A robot's collecting arm swings on this vertical pin and folds back when it hits a post. Measured down from the top of the fixed bracket, in mm, the pin passes:

- the bracket's upper lug, 0 to 13.2, bore 6;
- the arm's upper eye, 13.5 to 21.5, bore 6.2;
- a spring's plastic core, bore 6.3;
- the bracket's lower lug, 48.7 to 55.2, bore 6;
- the arm's lower eye, 55.5 to 62.5, bore 6.2.

The bracket is nylon. The arm turns through 90°, and the pin must stay still in the bracket. The hardest knock puts an estimated 0.95 kN sideways on the lower eye. It is used outdoors on dry courts. We need 200 a year.

The lower eye hangs below the last lug, so the pin bends there as a short cantilever. The nylon gives a little, so I count from the lug's middle at 52 mm to the eye's middle at 59 mm, a lever of 7 mm: 950 N × 7 mm = 6.7 N m. On a 6 mm section that makes about 315 MPa, which cold-drawn stainless 303 bears without yielding. The steel also resists rust and turns easily.

The shank is 6.04 mm, a light press in the bracket's bores and free in the arm's. A knurl from 3 to 12 mm under the head bites into the upper lug, so that the arm turns on the pin and not the pin in the nylon. A plain shank would hold by its 0.04 mm press alone, which nylon relaxes in time, and the pin could then turn in the bracket. So the knurl is straight, with 38 ridges at 0.5 mm pitch, 6.3 mm over their crests: they stand 0.13 mm out of the shank and bite 0.15 mm into the bore's wall. The head, 8 mm across and 1.2 mm thick, stops it on top. At 62.5 mm long, it ends flush with the lower eye. A small chamfer leads it in.

CAD program (build123d, mm):

```python
"""Hinge pin. z runs down from the bracket's top, so the head is at negative z. The knurl's ridges are modelled, without the shallow grooves that rolling leaves between them."""

from build123d import *

ADD = Mode.ADD
ARM_TOP = 120
SHELF_Z = (57.5, 64.5)
HINGE_PIN_D = 6
PIN_HEAD = (8, 1.2)
HINGE_PIN_KNURL = (3, 12)  # it bites in the bracket's upper lug
KNURL_D, KNURL_RIDGES = 6.3, 38  # over the crests; 0.5 pitch


def outline(plane, points, radius=0):
    with BuildSketch(plane) as sketch:
        with BuildLine():
            Polyline(*points, close=True)
        make_face()
        if radius:
            fillet(sketch.vertices(), radius)
    return sketch.sketch


def turned(points, mode=ADD):
    revolve(outline(Plane.XZ, points), Axis.Z, mode=mode)


def solid_of(profile):
    return [(0, profile[0][1]), *profile, (0, profile[-1][1])]


def pin_profile(d, length, head=PIN_HEAD[0]):
    return [(head / 2, -PIN_HEAD[1]), (head / 2, 0), (d / 2, 0), (d / 2, length - 0.4), (d / 2 - 0.4, length)]


HINGE_PIN_PROFILE = pin_profile(HINGE_PIN_D + 0.04, ARM_TOP - SHELF_Z[0])

with BuildPart() as part:
    turned(solid_of(HINGE_PIN_PROFILE))
    with BuildSketch(Plane.XY.offset(HINGE_PIN_KNURL[0])):
        with PolarLocations(KNURL_D / 2, KNURL_RIDGES, start_angle=180 / KNURL_RIDGES):
            Polygon((0, 0), (-0.2, 0.2), (-0.2, -0.2), align=None)  # a ridge, rooted in the shank
    extrude(amount=HINGE_PIN_KNURL[1] - HINGE_PIN_KNURL[0])

result = part.part
```
